Each pole of a breaker needs a small conductor that takes 100 A from two flexible copper braids to one foot of a U-shaped bimetal, at no more than 3.5 A/mm².

It lies on the case's flat floor over an M4 insert, which is the datum; x runs toward the load end, y across.

- The bimetal's foot lies on top: 12 wide, centred on y 0, from x -5 to 7. The M4 screw passes through it.
- The braids, each 7.3 thick, arrive side by side from the other end, centred on y 8.5. They are welded on top and end at x -8.
- A load bar lies on the same floor: beyond y 10 from x -5, and past x 8. If the two touched, the current would bypass the bimetal.
- In the middle pole, steel feet stand up to x -11.7, below y 0.1 and above y 16.9.

Three a unit make 6,000 a year.

The braids arrive 8.5 to one side of the screw, so the terminal is a flat, stepped piece: a tongue for the braids and a foot under the bimetal. Being flat, it can be blanked and pierced from 5 mm ETP copper strip in one go, with no bend.

The tongue is 13 wide and centred on the braids. It passes between the frame's feet, 1.9 from each; at the neck, the inner radius comes to 1.5 from the corner of one of them. It ends 2.5 short of the load bar.

The foot is 13.5 wide under the 12 wide bimetal, with a 4.5 hole for the M4 screw. It ends at y 7, so 3 remains to the load bar and the current has to go through the bimetal.

The current turns the corner at the neck between tongue and foot. Radii of 2.5 in both inner corners widen it to about 7.5, which gives 100 / (7.5 x 5) = 2.7 A/mm².

CAD program (build123d, mm):

```python
"""Braid terminal. Takes the braids' current to the bimetal's first foot.

The brief's datum, the M4 insert, lies at x 58.5, y -8.5 here; z 0 is the case's floor."""

from build123d import *

CUT = Mode.SUBTRACT
XY = Plane.XY
CLEAR_M4 = 4.5
BAR_T = 5
LOAD_HEAD_Y = (1.5, 15)
LOAD_SCREW_X = 58.5
LOAD_SCREW_Y = 8.5
TERMINAL_X, TERMINAL_END, TERMINAL_W = (42, 51), 65, 13  # its tongue takes the braids


def level(plane, at):
    """The plane, moved to a coordinate of the axis that it is square to."""
    return plane.offset(at * sum(plane.z_dir))


def pull(sketch, plane, ends, mode, taper=0):
    way = plane.z_dir * sum(plane.z_dir) * (1 if ends[1] > ends[0] else -1)
    faces = [f if f.normal_at().dot(way) > 0 else -f for f in sketch.faces()]
    extrude(faces, abs(ends[1] - ends[0]), dir=way, taper=taper, mode=mode)


def plate(corners, ends, plane=XY, mode=Mode.ADD, taper=0):
    """Extrudes an outline; a corner's third number is its radius."""
    if sum(a[0] * b[1] - a[1] * b[0] for a, b in zip(corners, corners[1:] + corners[:1])) < 0:
        corners = corners[::-1]
    with BuildSketch(level(plane, ends[0])) as sketch:
        with BuildLine():
            Polyline([c[:2] for c in corners], close=True)
        make_face()
        for c in corners:
            if len(c) > 2 and c[2]:
                fillet(sketch.vertices().sort_by_distance((*c[:2], 0))[0], c[2])
    pull(sketch.sketch, plane, ends, mode, taper)


def rounds(centres, d, ends, plane=XY, mode=Mode.ADD, taper=0):
    with BuildSketch(level(plane, ends[0])) as sketch:
        with Locations(*centres):
            Circle(d / 2)
    pull(sketch.sketch, plane, ends, mode, taper)


def holes(centres, d, ends, plane=XY, taper=0):
    rounds(centres, d, ends, plane, CUT, taper)


(start, root), (inner, outer), half, r = TERMINAL_X, LOAD_HEAD_Y, TERMINAL_W / 2, BAR_T / 2
corners = [(start, half), (start, -half), (root - 3, -half), (root - 1, -outer), (TERMINAL_END, -outer), (TERMINAL_END, -inner), (root, -inner), (root, half)]
with BuildPart() as terminal:
    plate([(x, y, r) for x, y in corners], (0, BAR_T))
    holes([(LOAD_SCREW_X, -LOAD_SCREW_Y)], CLEAR_M4, (0, BAR_T))

result = terminal.part
```
